In a robot vacuum's brush-roller drive, one gear has to bridge the gap between the last reducing pinion and the roller's own gear. Design that gear; 30,000 a year.

It runs on a fixed 2 mm steel pin between bosses 4.0 mm apart. Heights are from the lower boss. All teeth are module 0.6, 20°, and the three centres lie in one line with this gear in the middle.
- Pinion: acetal, 12 teeth, shift +0.3, from −0.2 to 3.2, centre 13.8 away.
- Roller gear: acetal, 34 teeth, shift +0.3, from 0.2 to 3.8, centre 20.4 away.

The roller turns at 1,100 rpm with 0.035 N·m, and 0.1 N·m at peak. The case is closed; some hair dust may get in.

The two centre distances settle the teeth: 34, with a shift of −0.3, fits both mates. The gear then turns at the roller's own speed.

Both mates are acetal, so this one is moulded in nylon (PA6). Unlike plastics wear each other less.

At peak each mesh carries 0.1 N·m ÷ 10.2 mm = 9.8 N. Over the 3 mm that the pinion shares with it, that is about 16 MPa in the teeth. The two forces add up on the pin to 20 N, or 20 ÷ (2 × 3.6) = 2.8 MPa in the bore. In steady running, at 0.035 N·m, the bore carries 0.95 MPa and rubs at 0.115 m/s. That makes 0.11 MPa·m/s, about the most that dry nylon stands on steel, so the pin is greased at assembly, with a synthetic (PAO) grease that doesn't attack nylon or acetal.

The face is 3.6 mm, which leaves 0.4 mm of end play between the bosses. The bore is 2.15 mm. A ring cored 1.6 mm deep out of one face keeps the rim and hub from standing on a thick disc that would sink as it cools. The ring's inner radius is 3 mm, which leaves a hub about 2 mm thick round the bore, like the web. With a radius of 5 mm the hub would be 3.9 mm thick, about twice the web, and would sink.

CAD program (build123d, mm):

```python
"""Idler. Its lower face is at z = 0, which is 0.2 above the lower boss when the end play is shared equally."""

import math
from functools import cache
from build123d import *

DRAFT = 0.6
MODULE = 0.6
SHIFT = 0.3
BACKLASH = 0.12
FACE = 3.6
WHEEL_TEETH = 34
HUB_R = 3  # leaves the hub about as thick as the web
PIN_D = 2
PIN_PLAY = 0.15
CUT = Mode.SUBTRACT
SIDES = (1, -1)


def tan(angle):
    return math.tan(math.radians(angle))


def outline(points, radius=0):
    with BuildSketch() as sketch:
        with BuildLine():
            Polyline(*points, close=True)
        make_face()
        if radius:
            fillet(sketch.vertices(), radius)
    return sketch.sketch


def prism(sketches, z0, z1, mode=Mode.ADD, lean=DRAFT, plane=Plane.XY):
    """Extrudes one sketch or several from z0 to z1; sides over 3 deep lean in by the draft."""
    way, solids = math.copysign(1, z1 - z0), []
    for face in (f for sketch in (sketches if isinstance(sketches, list) else [sketches]) for f in sketch.faces()):
        with BuildPart() as tool:
            extrude(face, abs(z1 - z0), dir=(0, 0, way))
            if lean and abs(z1 - z0) > 3:
                draft([f for f in tool.faces() if abs(f.normal_at().Z) < 0.5], Plane((0, 0, 0), z_dir=(0, 0, way)), lean)
        solids.append(plane.offset(z0).location * tool.part)
    add(solids, mode=mode)


def turn(profile, points=((0, 0),), mode=Mode.ADD, plane=Plane.XY):
    """Revolves a profile of (radius, z) at each point."""
    with BuildPart() as tool:
        revolve(Plane.XZ * outline(profile), Axis.Z)
    with Locations(*(plane.location * Pos(*point) for point in points)):
        add(tool.part, mode=mode)


def sockets(points, diameter, mouth, bottom, lean=0, lead=0.3, plane=Plane.XY):
    """Holes with a lead-in chamfer; the diameter holds at the mouth."""
    r, way = diameter / 2, math.copysign(1, bottom - mouth)
    turn([(0, mouth), (r + lead, mouth), (r, mouth + way * lead), (r - abs(bottom - mouth) * tan(lean), bottom), (0, bottom)], points, CUT, plane)


@cache
def teeth(count, shift, twist=0):
    """An involute spur gear of 20 degrees. With no twist a tooth lies on +X; twist counts in pitches."""
    pressure, pitch_r = math.radians(20), MODULE * count / 2
    base_r, tip_r, root_r = pitch_r * math.cos(pressure), pitch_r + MODULE * (1 + shift), pitch_r - MODULE * (1.25 - shift)
    involute = lambda angle: math.tan(angle) - angle
    thickness = MODULE * (math.pi / 2 + 2 * shift * math.tan(pressure)) - BACKLASH / 2
    half = lambda r: thickness / (2 * pitch_r) + involute(pressure) - involute(math.acos(min(1, base_r / r)))
    at = lambda r, angle: (r * math.cos(angle), r * math.sin(angle))
    with BuildSketch() as sketch:
        with BuildLine():
            for k in range(count):
                middle, following = (2 * math.pi * (k + twist + n) / count for n in (0, 1))
                for way in SIDES:
                    ThreePointArc(*(at(r, middle + way * half(r)) for r in (root_r, (root_r + tip_r) / 2 + 0.1, tip_r)))
                Line(at(tip_r, middle - half(tip_r)), at(tip_r, middle + half(tip_r)))
                Line(at(root_r, middle + half(root_r)), at(root_r, following - half(root_r)))
        make_face()
    return sketch.sketch


def gear_wheel(count, z, shift=-SHIFT, twist=0.5, face=FACE):
    """A toothed wheel, cored out on its upper face."""
    prism(teeth(count, shift, twist), z, z + face, lean=0)
    rim = MODULE * count / 2 - 2.7
    turn([(HUB_R, z + face), (HUB_R + 0.3, z + 2), (rim - 0.3, z + 2), (rim, z + face)], mode=CUT)


with BuildPart() as gear:
    gear_wheel(WHEEL_TEETH, 0)
    sockets([(0, 0)], PIN_D + PIN_PLAY, 0, FACE)  # runs on a greased pin

result = gear.part
```
